Each of an aircraft's two cruise propellers needs a streamlined cap over its hub. Six a year.

Datum: the backplate's rear face, z forward along the shaft, in mm.
- The backplate has a rim of 50 diameter, 2 thick, and a raised disc of 47 diameter up to z = 4. Two M3 threads go through it, 15 either side of the axis.
- The propeller's hub is 18 across, from z = 4 to 13. Its two blades leave at right angles to the line of the threads; where they pass the rim they are 12 wide and pitched at up to 28°.
- Nut and shaft end reach z = 23.
- It turns at up to 8,000 rpm, in rain and sun.
- It must come off from the front, with the propeller in place.

A hollow nose with posts inside is simple to sinter in nylon, and six a year don't justify a mould. It is 50 across, to continue the backplate's rim, and its tip is at z = 56, well ahead of the shaft end.

Speed is no problem for a wall of 1.2: at 8,000 rpm the rim moves at 21 m/s. A closed ring would bear 1,000 kg/m³ x 21² = 0.44 MPa, but the blades' openings cut the wall up to z = 16.5. Beside them it bends outward like a strip 14.4 long, held at its front end. Its own mass pulls with 1,000 kg/m³ x 0.0012 m x (21 m/s)² / 0.025 m = 0.021 MPa, which gives 0.021 x 14.4² / 2 = 2.2 N mm per mm of width and 2.2 / (1.2² / 6) = 9 MPa. Sintered nylon breaks at about 45 MPa.

The wall drops over the backplate's raised disc with 0.3 of radial play, which guides the cap on. The screws centre it, with 0.15 of radial play in their 3.3 holes. Two posts, 8.6 thick, stand on the disc and clear the hub by 1.7. Each has a seat at z = 16 for an M3 x 16 screw, which then uses all 4 mm of the thread. The holes above the seats are 6 wide and open at the front, so a key reaches the screws.

Each blade passes through an opening 14 wide, 12.4 at its mouth, that reaches up to z = 16.5. It is open at the rim, so the cap slides on over the fitted propeller.

The part in build123d (millimetres):

```python
"""Spinner."""

from build123d import *

def rod(start, end, d):
    way = Vector(end) - Vector(start)
    return Solid.make_cylinder(d / 2, way.length, Plane(start, z_dir=way))


def less(shape, *tools):
    for tool in tools:
        shape = shape.cut(tool)
    return shape


FAIRING = 1.2  # wall at the rim
SPINNER_R, SPINNER_L, SPINNER_SCREW_R, SPINNER_SEAT = 25, 54, 15, 15
BACKPLATE_T = 4
BACKPLATE_RIM = 2
TIP_HUB_T = 9


def spinner_cone(radius, start, tip):
    with BuildPart() as cone:
        with BuildSketch(Plane.XZ):
            with BuildLine():
                Polyline((0, tip), (0, start), (radius, start), (radius, BACKPLATE_T + 1))
                Spline((radius, BACKPLATE_T + 1), (0.72 * radius, 0.6 * tip), (0, tip), tangents=((0, 1), (-1, 0.55)))
            make_face()
        revolve(axis=Axis.Z)
    return cone.part


tip = BACKPLATE_RIM + SPINNER_L
posts = [rod((0, y, BACKPLATE_T), (0, y, tip), 8.6) for y in (SPINNER_SCREW_R, -SPINNER_SCREW_R)]
with BuildPart() as spinner:
    add(spinner_cone(SPINNER_R, BACKPLATE_RIM + 0.1, tip))
    add(less(spinner_cone(SPINNER_R - FAIRING, 0, tip - 2.5), *posts), mode=Mode.SUBTRACT)
    with BuildSketch(Plane.YZ):  # the blades pass here
        with Locations((0, BACKPLATE_T + TIP_HUB_T / 2)):
            RectangleRounded(14, 16, 4)
    extrude(amount=SPINNER_R + 1, both=True, mode=Mode.SUBTRACT)
    for y in (SPINNER_SCREW_R, -SPINNER_SCREW_R):
        add(rod((0, y, SPINNER_SEAT + 1), (0, y, tip), 6), mode=Mode.SUBTRACT)
        add(rod((0, y, 0), (0, y, tip), 3.3), mode=Mode.SUBTRACT)

result = spinner.part
```
